Two of these a year carry the lifting wedge of a combat robot. Measured from the hinge axis, the frame's front plate is 46 mm to the rear and reaches from 10 mm below to well above, with holes for M10 bolts at heights 32 and 56. Between them, 13 to 18 mm behind the axis, hangs a floating armour wall with a notch 80 mm wide whose upper edge is at height 26; keep 8 mm clear of it. The wedge's fork is 23 mm wide inside and leaves a radius of 17 mm round the axis. A bronze bush of 20 mm outside diameter takes the pin. Each hinge is pushed rearward with up to 6 kN and also takes side knocks.

The hinge lies in front of the armour and its support behind, so the block is an eye on an arm that passes through the notch to an upright foot. I mill it in one piece from 42CrMo4; a weld would sit just where side knocks bend it.

The eye has a 15 mm radius, 2 mm inside the fork's limit, and leaves 5 mm round the bush. The width is 22 mm, for 0.5 mm a side in the fork. The arm's top is at 15 mm, 11 mm below the notch's edge. The foot, 16 mm thick, stands flat on the frame plate also at axis height, so the 6 kN goes straight in and does not pull on the bolts. Its two M10 threads are cut in the block, which needs no nuts in front. Inside corners have a 6.5 mm radius for the cutter.

CAD program (build123d, mm):

```python
"""Hinge block. Drawn about the hinge axis. The foot behind the wall bolts to the frame."""

from math import cos, hypot, radians, sin
from build123d import *

HINGE_X = -10
HINGE_Z = 44
STOUT = 6
FRAME_X0 = 42
BUSH_D = 20
EYE_R = 15
EYE_W = 22
FOOT_T, FOOT_TOP, FOOT_BOLTS = 16, 112, (76, 100)


def polar(radius, angle):
    return radius * cos(radians(angle)), radius * sin(radians(angle))


def turned(profile):
    """A body of revolution about z from (radius, z) corners; a third number is a chamfer there."""
    points = []
    for before, (r, z, *size), after in zip(profile[-1:] + profile[:-1], profile, profile[1:] + profile[:1]):
        for other in (before, after) if size else (None,):
            step = size[0] / hypot(other[0] - r, other[1] - z) if size else 0
            points.append((r + (other[0] - r) * step, z + (other[1] - z) * step) if size else (r, z))
    with BuildPart() as body:
        with BuildSketch(Plane.XZ):
            Polygon(*points, align=None)
        revolve(axis=Axis.Z)
    return body.part


def rod(diameter, z0, z1):
    return turned([(0, z0), (diameter / 2, z0), (diameter / 2, z1), (0, z1)])


def facing(point, way, x_dir=None):
    return Location(Plane(origin=point, x_dir=x_dir, z_dir=way))


FOOT_X = FRAME_X0 - STOUT - HINGE_X

foot, top, under = FOOT_X - FOOT_T, FOOT_TOP - HINGE_Z, polar(EYE_R, -60)
with BuildPart() as block:
    with BuildSketch() as side:
        with BuildLine():
            ThreePointArc((0, EYE_R), (-EYE_R, 0), under)
            Polyline(under, (12, -10.5), (FOOT_X, -10.5), (FOOT_X, top), (foot, top), (foot, EYE_R), (0, EYE_R))
        make_face()
        fillet([v for v in side.vertices() if (round(v.X), round(v.Y * 2)) in ((foot, 2 * EYE_R), (12, -21))], 6.5)
    extrude(amount=EYE_W, dir=(0, 0, 1))
    Hole(BUSH_D / 2)
    with Locations(*[facing((foot, z - HINGE_Z, EYE_W / 2), (1, 0, 0)) for z in FOOT_BOLTS]):
        add(rod(10, 0, FOOT_T), mode=Mode.SUBTRACT)

result = block.part
```
